Design the piece that holds a stepper motor at the top of a slide, in line with a lead screw. Coupling and screw are rigid, so the alignment must return after service.

All sizes are from the centre of the slide plate's top end, a face 12 mm thick (x) and 40 mm wide (y). That end has M4 threads at x 0, y ±7, and 4 mm dowels 4.5 mm proud at x 0, y ±15. The lead screw's axis is at x -35.

The motor is a NEMA 23: 56.4 mm square, 52 mm long, 0.65 kg, 1.0 N m. It has a 38.1 mm pilot 1.6 mm high and four clearance holes for M4 on a 47.14 mm square, in flanges 5 mm thick. It stands on top, shaft down. Screw thrust is taken elsewhere. The slide may lean 48 degrees, toward -x. Needed: 200 a year, for indoor use.

With the thrust taken elsewhere, the plate carries only the motor's weight and torque. The motor's 6.4 N acts 35 mm out and 28.5 mm above the plate's middle, so as the slide leans it gives up to 0.29 N m, which is about 1.2 MPa in a section 58 x 5 mm. The torque of 1.0 N m acts in the plate's own plane and adds 0.4 MPa. The 5 mm thickness comes from the threads: M4 screws 10 mm long pass the 5 mm flange and fill the plate.

It is milled from 6061-T6, 73 x 58 mm, and anodised. The bore is 38.2 mm, 0.1 mm over the pilot, with a lead-in. Pilot bore, dowel hole and slot are cut from the motor's side in one setting, so the axis relates directly to the dowels.

One dowel has a reamed hole, the other a 5 x 4 mm slot pointing at it, so spacing errors don't jam the pair. Both are drawn with a chamfer on the motor's side only, but the dowels enter from below: a 0.4 mm chamfer must be added to both there. The fixing screws at x 0 have 7 mm heads and stand 3 mm clear of the motor's body, so the plate can be screwed down first.

CAD program (FreeCAD, mm):

```python
"""Motor plate. x and y are as in the brief; the slide plate's top end, on which it lies, is at z 247."""

import FreeCAD as App
import Part
from FreeCAD import Vector

CLEAR = {2.5: 2.9, 3: 3.4, 4: 4.5, 5: 5.5}  # ISO 273, medium
LEAD_IN = 0.4  # chamfer at the mouth of a seat


def square(a, b=None):
    return [(i * a / 2, j * (b or a) / 2) for i in (-1, 1) for j in (-1, 1)]


DOWEL_D = 4
PLATE_Z = (-7, 247)
SCREW_X = -35
MOTOR_PLATE_T, MOTOR_PLATE_X, MOTOR_PLATE_W = 5, (-64, 9), 58
MOTOR_Z = PLATE_Z[1] + MOTOR_PLATE_T
MOTOR_P = 47.14
MOTOR_PILOT = 38.1
JOINT_Y = (-7, 7)
DOWEL_Y = (-15, 15)
DOWEL_SLOT = 5  # the second dowel stands in a slot that points at the first
# diameter and (x, y) centres; threads are drawn at their major diameter
MOTOR_PLATE_HOLES = {
    "pilot": (MOTOR_PILOT + 0.1, [(SCREW_X, 0)]),  # NEMA 23 pilot
    "motor": (4, [(SCREW_X + x, y) for x, y in square(MOTOR_P)]),
    "screws": (CLEAR[4], [(0, y) for y in JOINT_Y]),
    "dowel": (DOWEL_D, [(0, DOWEL_Y[0])]),
}


def drill(shape, table):
    """Cuts a table of through holes."""
    holes = [
        Part.makeCylinder(d / 2, MOTOR_PLATE_T + 2, Vector(x, y, PLATE_Z[1] - 1))
        for d, points in table.values()
        for x, y in points
    ]
    return shape.cut(holes)


def dowel_slot(depth):
    """What a dowel's slot takes away: as wide as the dowel, H7."""
    r = DOWEL_D / 2
    h = (DOWEL_SLOT - DOWEL_D) / 2
    a, b, c, d = Vector(r, -h, 0), Vector(r, h, 0), Vector(-r, h, 0), Vector(-r, -h, 0)
    wire = Part.Wire([
        Part.LineSegment(a, b).toShape(),
        Part.Arc(b, Vector(0, h + r, 0), c).toShape(),
        Part.LineSegment(c, d).toShape(),
        Part.Arc(d, Vector(0, -h - r, 0), a).toShape(),
    ])
    return Part.Face(wire).extrude(Vector(0, 0, depth))


plate = Part.makeBox(
    MOTOR_PLATE_X[1] - MOTOR_PLATE_X[0], MOTOR_PLATE_W, MOTOR_PLATE_T,
    Vector(MOTOR_PLATE_X[0], -MOTOR_PLATE_W / 2, PLATE_Z[1]),
)
corners = [e for e in plate.Edges if abs(e.CenterOfMass.z - (PLATE_Z[1] + MOTOR_Z) / 2) < 0.01]
plate = plate.makeFillet(1.5, corners)
plate = drill(plate, MOTOR_PLATE_HOLES)
plate = plate.cut(dowel_slot(MOTOR_PLATE_T + 2).translated(Vector(0, DOWEL_Y[1], PLATE_Z[1] - 1)))

# The pilot and the dowels' seats have a chamfer on the motor's side; the dowels enter from the other.
seats = [Vector(SCREW_X, 0, MOTOR_Z)] + [Vector(0, y, MOTOR_Z) for y in DOWEL_Y]
mouths = [
    e for e in plate.Edges
    if abs(e.CenterOfMass.z - MOTOR_Z) < 0.01
    and any(e.CenterOfMass.distanceToPoint(p) < DOWEL_SLOT / 2 for p in seats)
]
plate = plate.makeChamfer(LEAD_IN, mouths)

result = plate
Part.show(result)
```
